This is the intake-side wall of a centrifugal blower on a farm sprayer. Take the fan axis as datum, seen from the rear, x right and z up.

The wall closes these sheets, which stand on its front face:
- a lower half arc of radius 308 about (-42, 0);
- an upper arc of radius 236 about (30, 0);
- two throat sides at x = -350 and x = -80, rising to z = 680.

An inlet ring with a 500 mm flange bolts on from behind, with six M10 on a 460 mm circle, the first on +x. Its bell passes through the wall and needs about 360 mm. Before the ring goes on, the finished impeller, 400 mm across, is put in through the same opening. A plastic duct hangs on the same bolts. Nobody can reach a nut inside later.

Two M6 screws for the air distributor pass at x = -300 and -130, z = 660. Two spout brackets are carried on the rear face at x = ±220, each 50 mm wide, with a flat from z = 270 to 317.

Inside pressure is 4 kPa. It works outdoors and wet. Sixty a year.

One flat blank does the whole job, so it is laser-cut from 3.04 mm mild steel, welded to the scroll sheets and painted. The outline is a circle of radius 365 about (15, 0), joined to a rectangle for the throat. The circle touches x = -350, where the throat's side begins, and covers both arcs.

That radius also gives the right-hand bracket something to stand on. The plate backs its flat fully at the inner edge, but only over the lowest 13 mm at the outer edge. That is the weakest joint here, and the one to watch. The left bracket lies wholly on the throat.

The inlet opening is 412 mm. The impeller sets that size, and passes with 6 mm to spare all round; the bell needs less. It leaves 24 mm from the edge to the bolt circle, enough for M10 weld nuts on the inside. Their pilots sit in 12.5 mm holes, so the ring bolts up from behind. The distributor's screws get 6.6 mm holes.

The part in build123d (millimetres):

```python
"""Blower rear wall, drawn about the fan axis as seen from the rear.

x is to the right and y is up (the brief's z); z runs to the rear from the wall's front face.
FAN_Z, THROAT_TOP and HEAD_SCREW_Z are heights above the ground.
"""

import math
from build123d import *

GA11 = 3.04
CLEAR = {5: 5.5, 6: 6.6, 8: 9, 10: 11, 12: 13.5, 16: 17.5}  # clearance holes, ISO 273
WELD_NUT = (17, 8, 12.5, 1.15)  # DIN 929 M10: flats, height, hole and depth of its pilot
FAN_Z = 580
CASING_R = 365
CASING_X = 15
THROAT_XS = (CASING_X - CASING_R, -80)
THROAT_TOP = 1260
INLET_D = 412
INLET_PCD = 460
CUT = Mode.SUBTRACT


def sin(degrees):
    return math.sin(math.radians(degrees))


def cos(degrees):
    return math.cos(math.radians(degrees))


def polar(radius, degrees):
    return radius * cos(degrees), radius * sin(degrees)


def casing_outline():
    with BuildSketch() as outline:
        with Locations((CASING_X, 0)):
            Circle(CASING_R)
        with Locations((THROAT_XS[0], 0)):
            Rectangle(THROAT_XS[1] - THROAT_XS[0], THROAT_TOP - FAN_Z, align=Align.MIN)
    return outline.sketch


def inlet_bolts():
    return [polar(INLET_PCD / 2, 60 * k) for k in range(6)]


HEAD_SCREWS, HEAD_SCREW_Z = (-300, -130), THROAT_TOP - 20

with BuildPart() as wall:
    with BuildSketch():
        add(casing_outline())
        Circle(INLET_D / 2, mode=CUT)
        with Locations(*inlet_bolts()):
            Circle(WELD_NUT[2] / 2, mode=CUT)
        with Locations(*[(x, HEAD_SCREW_Z - FAN_Z) for x in HEAD_SCREWS]):
            Circle(CLEAR[6] / 2, mode=CUT)
    extrude(amount=GA11)

result = wall.part
```
